Two of these cross the front of a small construction-kit car, one over and one under its gear motors. Sizes are from the car's centreline.

- Three upright hexagon rods pass through, at 0 and 20 mm to each side: 6.2 mm over the flats, 6.4 over their crush beads, 6.8 over the corners.
- The outer rods have shoulders, 24 mm apart. They run 9 mm past the upper shoulder and 6.2 mm past the lower.
- From 24 mm outward, a motor bracket stands 6.5 mm behind the rods' line.
- From 26 to 45 mm outward, the motors' cases lie between the two beams, 0.75 mm from each.
- The wheels' inner faces are at 55 mm.
- Pupils add their own pieces: holes at 10 mm pitch, and ends that fit the kit's 6.28 mm twelve-point holes.
- The 380 g car may be lifted by one tip: 3.7 N.
- Pushed on by hand, indoors. 40,000 a year.

The beam has to hold three rods and offer spare places, so it is a bar with seven twelve-point holes at 10 mm and a hexagon stub at each end. It is injection moulded in ABS, which gives a little as the rods' beads crush into holes of 6.28 mm.

It is 6.2 mm thick, so the lower rods end flush and nothing hangs below. At 10 mm wide it clears the bracket by 1.5 mm. The stubs end at 51.5 mm, 3.5 short of the wheels.

Pupils' pieces on the car set that length. The kit's eyes, rings 9.7 mm across, need 1.75 mm beside a stub's flat, and the motor's case leaves 0.75, so an eye has to sit beyond the case. Stubs that ended at 45.5 mm would give it only 0.5 mm to grip. At 51.5 mm, 103 mm over all, an eye 6.2 mm thick sits between the case and the wheel, which comes off to fit it.

All holes run through the thickness, in line with the mould's pull, and the tool parts along the stubs' ribs. Triangular pockets, 2.5 mm deep from both faces, keep the walls between the holes even.

Lifted by a tip, the beam is weakest at the outer rod's hole: 3.7 N x 31.5 mm = 117 N mm over about 18 mm³, 6.5 MPa.

The model, in build123d:

```python
"""Front beam."""

import math
from build123d import *

PITCH = 10
FLATS = 6.2  # across a shaft's flats, and a beam's thickness
PUSH_PLAY = 0.08  # a hole is this much larger than its shaft: only the beads grip
BEAD_H, BEAD_W, BEAD_AT = 0.1, 0.25, 1.15  # four crush beads make a push fit 0.12 tight: about 35 N in a beam, 20 N in an eye
STAR_CORNER, SHAFT_CORNER = 0.7, 0.3  # the hole's points are rounded, the shaft's edges broken
RIB_TIP = 3.4  # from a shaft's axis
RIB_T = 2.2
FLUTE_W, FLUTE_DEPTH = 1.7, 0.45  # along the flats of fluted rods; this beam's stubs have none
LEAD_IN = 0.6
DRAFT = 1
BEAM_W = 10
BEAM_END, BEAM_END_W, BEAM_CORNER = 4.85, 4.4, 1.6  # the blunt end round the last hole
POCKET_W, POCKET_EDGE, POCKET_TIP, POCKET_DEPTH = 3.6, 4, 1.8, 2.5
SMALL_PITCH = 2.5
WIDE_HOLE, WIDE_PITCH = 2, 5
CROSS_BEAM_HOLES, CROSS_BEAM_L = 7, 103  # each stub takes an eye between the motor's case and the wheel


def slope(angle):
    return math.tan(math.radians(angle))


def hexagon(inset=0):
    with BuildSketch() as outline:
        RegularPolygon((FLATS + PUSH_PLAY) / 2 - inset, 6, major_radius=False)
        fillet(outline.vertices(), STAR_CORNER)
    return outline.sketch


def star(inset=0):
    """The twelve-point hole."""
    with BuildSketch() as hole:
        for turn in (0, 30):
            add(hexagon(inset), rotation=turn)
    return hole.sketch


def shaft_section(fluted=False):
    """A hexagon with four grooves: ribs along x, flats with two crush beads each toward y."""
    corner, top, edge = FLATS / math.sqrt(3), FLATS / 2, FLATS / 2 * slope(30)
    groove = [(edge + 0.55, RIB_T / 2 + 0.25), (edge + 0.5, top - 0.5 / slope(30))] if fluted else [(edge + 0.1, RIB_T / 2)]
    quarter = [(RIB_TIP, (corner - RIB_TIP) / slope(30)), (corner - RIB_T / 2 * slope(30), RIB_T / 2), *groove]
    quarter += [(edge + fluted * SHAFT_CORNER / 2, top - SHAFT_CORNER), (edge - SHAFT_CORNER, top)]
    quarter += [(BEAD_AT + BEAD_W / 2, top), (BEAD_AT, top + BEAD_H), (BEAD_AT - BEAD_W / 2, top)]
    half = quarter + [(FLUTE_W / 2, top), (0, top - FLUTE_DEPTH), (-FLUTE_W / 2, top)] * fluted + [(-x, y) for x, y in quarter[::-1]]
    with BuildSketch() as section:
        Polygon(*half, *[(-x, -y) for x, y in half], align=None)
    return section.sketch


def shaft(start, end, tips=(False, True), fluted=False):
    """A length of kit shaft along x, flats toward z, with a lead-in at each free tip."""
    rows = [(start, 0.85), (start + LEAD_IN, 1)] if tips[0] else [(start, 1)]
    rows += [(end - LEAD_IN, 1), (end, 0.85)] if tips[1] else [(end, 1)]
    with BuildPart() as length:
        loft([Plane.YZ.offset(x) * shaft_section(fluted).face().scale(size) for x, size in rows], ruled=True)
    return length.part


def row(first, last, pitch=SMALL_PITCH):
    """Places along x, from first toward last."""
    step = math.copysign(pitch, last - first)
    return [(first + k * step, 0) for k in range(int(abs(last - first) / pitch + 1e-6) + 1)]


holes = CROSS_BEAM_HOLES
length = CROSS_BEAM_L
hole_d = WIDE_HOLE
hole_pitch = WIDE_PITCH
web_holes = False

last = (holes - 1) * PITCH / 2
end = [(last + BEAM_CORNER, -BEAM_W / 2), (last + BEAM_END, -BEAM_END_W / 2), (last + BEAM_END, BEAM_END_W / 2), (last + BEAM_CORNER, BEAM_W / 2)]
stub_holes = row(length / 2 - 3.2, last + BEAM_END, hole_pitch)
with BuildPart() as part:
    with BuildSketch():
        Polygon(*end, *[(-x, -y) for x, y in end], align=None)
    extrude(amount=FLATS / 2, both=True, taper=DRAFT)
    with PolarLocations(0, 2):
        add(shaft(last + BEAM_END - 1.1, length / 2))
    with BuildSketch():
        with GridLocations(PITCH, 0, holes, 1):
            add(star())
        with Locations(*stub_holes, *[(-x, y) for x, y in stub_holes]):
            Circle(hole_d / 2)
        if web_holes:
            with GridLocations(PITCH, 0, holes - 1, 1):
                Circle(0.7)
    extrude(amount=FLATS, both=True, mode=Mode.SUBTRACT)
    for face in (Plane.XY.offset(FLATS / 2), Plane.XY.reverse().offset(FLATS / 2)):
        with BuildSketch(face):  # pockets that keep the walls even
            with GridLocations(PITCH, 0, holes - 1, 1), PolarLocations(0, 2):
                Polygon((-POCKET_W / 2, POCKET_EDGE), (0, POCKET_TIP), (POCKET_W / 2, POCKET_EDGE), align=None)
        extrude(amount=-POCKET_DEPTH, taper=2 * DRAFT, mode=Mode.SUBTRACT)

result = part.part
```
